- Job: close a motor's terminal block against fingers and splashes (IP44). It comes off without loose screws.
- Origin: centre of the gasket face; X along the block, Y up, Z outward.
- Block: deck 44.4 x 22.4 mm, 12 mm high, with live screws up to Z 19.5 and barriers up to Z 20.5. Its ears run out to X ±30.5. Under the deck its upper side is open, over X ±19.4 and up to Z 9.5; the gasket reaches out to Y 13 there, and stands 0.15 mm above Z 0 until pressed.
- Cable box below the deck: X −10.6 to 20.7, down to Y −30.5, lower front corner cut off. At its rear end a step 12 mm high, level with the deck, runs out to X 22.2 over the box's whole depth. Its open rim falls from Z 20.1 at Y −13 to 15.4 at the bottom.
- Gland boss at the rear end: 16 mm wide about Y −22, up to Z 16.5.
- Four barbs, 2.4 mm wide, 0.7 mm proud, flat undersides at Z 2.5: at (±20.8, 11.2), (−20.8, −11.2) and (20.8, −30.5).
- 6,000 a year.

Splashes are kept out by overlap: along the sides the cover reaches down outside the block's walls with 0.2 mm of play; at the ends it stands on the deck, outside the last barriers, and on the cable box's step. The block's open upper side is closed by the cover's own wall, whose edge presses on the gasket. The main hood is 45 x 26 x 23 mm with 1.6 mm walls, and its ceiling clears the barriers by 0.9 mm. A lower hood with a 15° roof follows the cable box, and a notch fits over the gland boss.

Flame-retardant polycarbonate is tough enough to snap repeatedly, and lets light through to the terminals.

The walls spread by 0.5 mm to pass the barbs, which then sit in blind pockets. These are 0.55 mm deep and leave about 1 mm of wall, so nothing pierces its outer face. The pockets are undercuts. Each runs out at the end of its wall, so one slide at each end of the mould can form them.

CAD program (build123d, mm):

```python
"""Terminal cover. Laps the block along its sides, stands on its deck at the ends, and snaps over its four barbs."""

from math import copysign
from build123d import *

UP = (Align.CENTER, Align.CENTER, Align.MIN)
BLOCK_L = 61
BRIDGE_L = 44.4
BRIDGE_W = 22.4
DECK_H = 12
BAY = 10
BARRIER_T = 1.2
LID_L, LID_W, LID_H, LID_WALL, LID_PLAY, MOULD_DRAFT = 45, 26, 23, 1.6, 0.2, 0.7
BARB, BARB_W, BARB_H, CATCH_H = 0.5, 2.4, 3, 2.5
ENTRY_FRONT = -2
ENTRY_KNEE = -14
ENTRY_Y = -30.5
ROOF_H = 22
ROOF_SLOPE = 15
GLAND_Y = -22
GLAND_Z = 8.5
GLAND_BOSS_W = 16
GLAND_BOSS_L = 6


def drafted(length, width, height, x=0.0, y=0.0):
    """A block on z = 0 with a mould's draft."""
    with BuildPart() as block:
        with BuildSketch():
            with Locations((x, y)):
                Rectangle(length, width)
        extrude(amount=height, taper=MOULD_DRAFT)
    return block.part


TUNNEL_X = 2 * BAY - BARRIER_T / 2
GLAND_SEAT = Plane((LID_L / 2 + LID_PLAY, GLAND_Y, GLAND_Z), z_dir=(1, 0, 0))
CATCHES = [Pos(s * (TUNNEL_X + BRIDGE_L / 2) / 2, y) * Rot(0, 0, 0 if y > 0 else 180)  # at the four corners, with Y outward
           for s, y in ((-1, BRIDGE_W / 2), (1, BRIDGE_W / 2), (-1, -BRIDGE_W / 2), (1, ENTRY_Y))]


def entry_plan(grow):
    front, back, top = -BAY - BARRIER_T / 2, LID_L / 2 - LID_WALL - LID_PLAY, 1 - BRIDGE_W / 2
    with BuildSketch() as plan:
        Polygon((front, top), (front, ENTRY_KNEE), (ENTRY_FRONT, ENTRY_Y), (back, ENTRY_Y), (back, top), align=None)
        offset(amount=grow, kind=Kind.INTERSECTION)
    return plan.sketch


def entry(grow):
    """The outside of the cable entry under its sloping roof, grown all round."""
    roof = Plane((0, -LID_W / 2, ROOF_H), x_dir=(1, 0, 0)).rotated((ROOF_SLOPE, 0, 0))
    with BuildPart() as box:
        extrude(entry_plan(grow), ROOF_H + 0.5, taper=MOULD_DRAFT)
        split(bisect_by=roof.offset(grow - LID_PLAY - LID_WALL), keep=Keep.BOTTOM)
    return box.part


def gland_boss(grow=0.0):
    with BuildPart() as boss:
        add(drafted(GLAND_BOSS_L + 1, GLAND_BOSS_W + 2 * grow, GLAND_Z + GLAND_BOSS_W / 2 + grow, GLAND_SEAT.origin.X - (GLAND_BOSS_L - 1) / 2, GLAND_Y))
        fillet(boss.edges().filter_by(Axis.X).group_by(Axis.Z)[-1], GLAND_BOSS_W / 2 - 0.5 + grow)
        split(bisect_by=GLAND_SEAT, keep=Keep.BOTTOM)
    return boss.part


def cover_room():
    """The cover's hollow, with the notches for the block's ends and the gland's boss."""
    inside, reach = LID_W - 2 * LID_WALL, LID_PLAY - ENTRY_Y
    with BuildPart() as room:
        add([drafted(LID_L - 2 * LID_WALL, inside, LID_H - LID_WALL), drafted(BLOCK_L, inside, DECK_H), entry(LID_PLAY), gland_boss(LID_PLAY),
             drafted(BLOCK_L / 2 - TUNNEL_X, reach, DECK_H, (BLOCK_L / 2 + TUNNEL_X) / 2, -reach / 2)])
    return room.part


def cover_pockets(reach=1.0):
    """A blind pocket for each barb; it runs out at the wall's end."""
    with BuildPart() as pockets:
        for place in CATCHES:
            with Locations(Pos(copysign(reach / 2, place.position.X), 0, CATCH_H - 0.05) * place):
                Box(BARB_W + 0.4 + reach, 2 * (LID_PLAY + BARB + 0.05), BARB_H, align=UP)
    return pockets.part


with BuildPart() as cover:
    add(drafted(LID_L, LID_W, LID_H))
    fillet(cover.edges().group_by(Axis.Z)[-1], LID_WALL)
    add(entry(LID_PLAY + LID_WALL))
    add([cover_room(), cover_pockets()], mode=Mode.SUBTRACT)

result = cover.part
```
